This deck divides a generator cabinet, with power parts below and control parts above. Positions are (x from the cabinet's middle, y from its rear face), in mm.

- It rests on two flat rails, from x ±80 outward, with M4 threads at (±90, 68) and (±90, 392).
- On top:
  - 24 V supply, M3: (-50, 97.5), (-50, 152.5)
  - control board, M3: x 9 and 89, y 85, 160 and 235
  - terminal rail, M4: (-74, 262), (2, 262)
  - mains filter, M4: (±38, 366)
  - cover switches, M3: (±72, 310), (±72, 334)
- Hanging below:
  - line choke, 0.95 kg, M4: (±41, 310)
  - ring choke, 0.6 kg, M5: (-36, 200)
- Wiring passes in 25 mm grommets at (-50, 343) and (63, 288).
- Room: x ±103, y 20 to 420.
- An earth terminal on the terminal rail must earth the deck.
- 500 a year; -10 to 50 °C.

The deck is a flat carrier with many holes whose places must agree, and it has to conduct at its fixings. Galvanised sheet, laser cut and folded, suits this. All 25 holes are cut in one set-up, and the zinc protects the steel without a paint that would have to be masked for earthing.

The sheet is 1.21 mm thick, 200 mm wide and 350 mm long. It laps each rail by 20 mm and clears the covers. The line choke is the heaviest load on the 160 mm span between rails: 9.3 × 160/4 = 370 N·mm. A strip 50 mm wide would carry that at 30 MPa.

The front and rear edges lie across the span without a rail under them, so each has a 12 mm lip. The lips turn up, as downward ones would strike the rails.

The four rail holes are 5 mm for M4 screws, to take up scatter in the rails.

CAD program (CadQuery, mm):

```python
"""Shelf."""

import cadquery as cq

SIDES = (1, -1)
CLEAR = {2: 2.1, 3: 3.4, 4: 4.5, 5: 5.5}
CLINCH_HOLE = {3: 4.2, 4: 5.4}
DEPTH = 460
SHEET = 1.21
BEND_R = 2
FRAME_HOLE = 5
MID_Y = DEPTH / 2
SIDE_VENT_PITCH = (46, 10)
SHELF_W = 200
SHELF_L = 350
SHELF_LIP = 12
SHELF_SCREW_X, SHELF_SCREW_PITCH = 90, 324
SUPPLY_AT = (-50, 125)
SUPPLY_PITCH = 55
CONTROL_AT = (49, 160)
CONTROL_PITCH = (80, 75)
DIN_AT = (-36, 262)
DIN_PITCH = 76
FILTER_AT = (0, 366)
FILTER_PITCH = 76
INTERLOCK_X = 72
INTERLOCK_PITCH = 24
INTERLOCK_Y = MID_Y + 2 * SIDE_VENT_PITCH[0]  # the cover switches' plungers bear on the cabinet's side covers, midway between two columns of air slots
LINE_CHOKE_AT = (0, 310)
LINE_CHOKE_PITCH = 82
GROMMETS = [(-50, 343), (63, 288)]
GROMMET_HOLE = 25
CHOKE_AT = (-36, 200)
SHELF_SCREWS = [(s * SHELF_SCREW_X, MID_Y + t * SHELF_SCREW_PITCH / 2) for s in SIDES for t in SIDES]
SUPPLY_SCREWS = [(SUPPLY_AT[0], SUPPLY_AT[1] + s * SUPPLY_PITCH / 2) for s in SIDES]
CONTROL_HOLES = [(s * CONTROL_PITCH[0] / 2, k * CONTROL_PITCH[1]) for s in SIDES for k in (1, 0, -1)]
CONTROL_SCREWS = [(CONTROL_AT[0] + x, CONTROL_AT[1] + y) for x, y in CONTROL_HOLES]
DIN_SCREWS = [(DIN_AT[0] + s * DIN_PITCH / 2, DIN_AT[1]) for s in SIDES]
FILTER_SCREWS = [(FILTER_AT[0] + s * FILTER_PITCH / 2, FILTER_AT[1]) for s in SIDES]
INTERLOCK_SCREWS = [(s * INTERLOCK_X, INTERLOCK_Y + t * INTERLOCK_PITCH / 2) for s in SIDES for t in SIDES]
LINE_CHOKE_STUDS = [(LINE_CHOKE_AT[0] + s * LINE_CHOKE_PITCH / 2, LINE_CHOKE_AT[1]) for s in SIDES]


def trough(length, bottom, r):
    """A block up to the top of the lips, its lower front and rear edges rounded."""
    return (
        cq.Workplane("XY", origin=(0, MID_Y, bottom))
        .box(SHELF_W, length, SHELF_LIP - bottom, centered=(True, True, False))
        .edges("|X and <Z")
        .fillet(r)
    )


shelf = trough(SHELF_L, 0, BEND_R + SHEET).cut(trough(SHELF_L - 2 * SHEET, SHEET, BEND_R))
top = cq.Workplane("XY", origin=(0, 0, SHELF_LIP))
for places, d in ((SHELF_SCREWS, FRAME_HOLE), (SUPPLY_SCREWS, CLEAR[3]), ([CHOKE_AT], CLEAR[5]), (GROMMETS, GROMMET_HOLE),
                  (CONTROL_SCREWS + INTERLOCK_SCREWS, CLINCH_HOLE[3]), (DIN_SCREWS + FILTER_SCREWS, CLINCH_HOLE[4]), (LINE_CHOKE_STUDS, 4)):
    shelf = shelf.copyWorkplane(top).pushPoints(places).hole(d)

result = shelf
```
